A high-voltage feedthrough bolts to a vacuum pump on a CF16 joint, so that it can be replaced. This part is the bolt ring that clamps it, 300 a year.

Take the joint face as datum. The feedthrough ends in a knife-edge ring, 21.3 mm outside, whose rim starts 1.2 mm behind the face and whose back is at 5 mm. From there a 19 mm sleeve runs outward. The mating port is 34 mm across and has six tapped M4 holes on a 27 mm circle; cap screws with 7 mm heads go in from your side. The holes must line up whichever way the feedthrough is turned.

The screws press the knife edge into a copper gasket 21.25 mm across and 2 mm thick, half of it on each side of the face. Helium must be able to reach the gasket's rim for leak testing. The joint is baked at 250 °C.

The bolt ring stays loose on the feedthrough, so it turns until its holes meet the port's while the knife edge stays still on the copper. For that it has a 21.4 mm recess round the knife-edge ring and a 19.1 mm hole round the sleeve. The recess ends 5 mm deep in a shoulder, which pushes on the ring's back. The recess wall also stops the copper as it spreads.

It is turned from 304L bar to the standard 34 × 7.5 mm; recess and hole need only a boring tool. Six 4.4 mm holes are drilled in a jig. The screw heads clear the sleeve by 13.5 − 3.5 − 9.5 = 0.5 mm.

Two radial grooves, 2 mm wide, lead from the rim to the gasket and let helium in. They are 1.1 mm deep and so end just above the knife-edge ring. Each lies midway between two holes, where the face has most metal.

The part in CadQuery (millimetres):

```python
"""Feedthrough flange."""

import cadquery as cq

CF16 = dict(od=34, thick=7.5, recess=21.4, circle=27, holes=6, hole=4.4, groove=1.1, seat=5)
LEAK_GROOVE_W = 2
EDGE, HOLE_EDGE = 0.5, 0.2
FIT = 0.1  # play of the hole round the sleeve, on which the bolt ring turns
SLEEVE_D = 19


def cf_flange(cf, bore, hole):
    """The bolt ring of a CF flange that faces -z."""
    return (
        cq.Workplane("XY")
        .circle(cf["od"] / 2)
        .extrude(cf["thick"])
        .edges("%CIRCLE")
        .chamfer(EDGE)
        .faces("<Z")
        .workplane(origin=(0, 0, 0))
        .cboreHole(bore, cf["recess"], cf["seat"])
        .faces("<Z")
        .workplane(origin=(0, 0, 0))
        .polarArray(cf["circle"] / 2, 90 + 180 / cf["holes"], 360, cf["holes"])  # the holes straddle the grooves
        .cskHole(hole, hole + 2 * HOLE_EDGE, 90)
    )


def leak_grooves(cf):
    """Two round-bottomed radial grooves across the face, which let helium reach the gasket."""
    return (
        cq.Workplane("XY")
        .pushPoints([(0, cf["od"] / 2), (0, -cf["od"] / 2)])
        .slot2D(cf["od"] - cf["recess"] + LEAK_GROOVE_W, LEAK_GROOVE_W, 90)
        .extrude(cf["groove"])
        .edges(">Z")
        .fillet(0.99 * LEAK_GROOVE_W / 2)
    )


result = cf_flange(CF16, SLEEVE_D + FIT, CF16["hole"]).cut(leak_grooves(CF16))
```
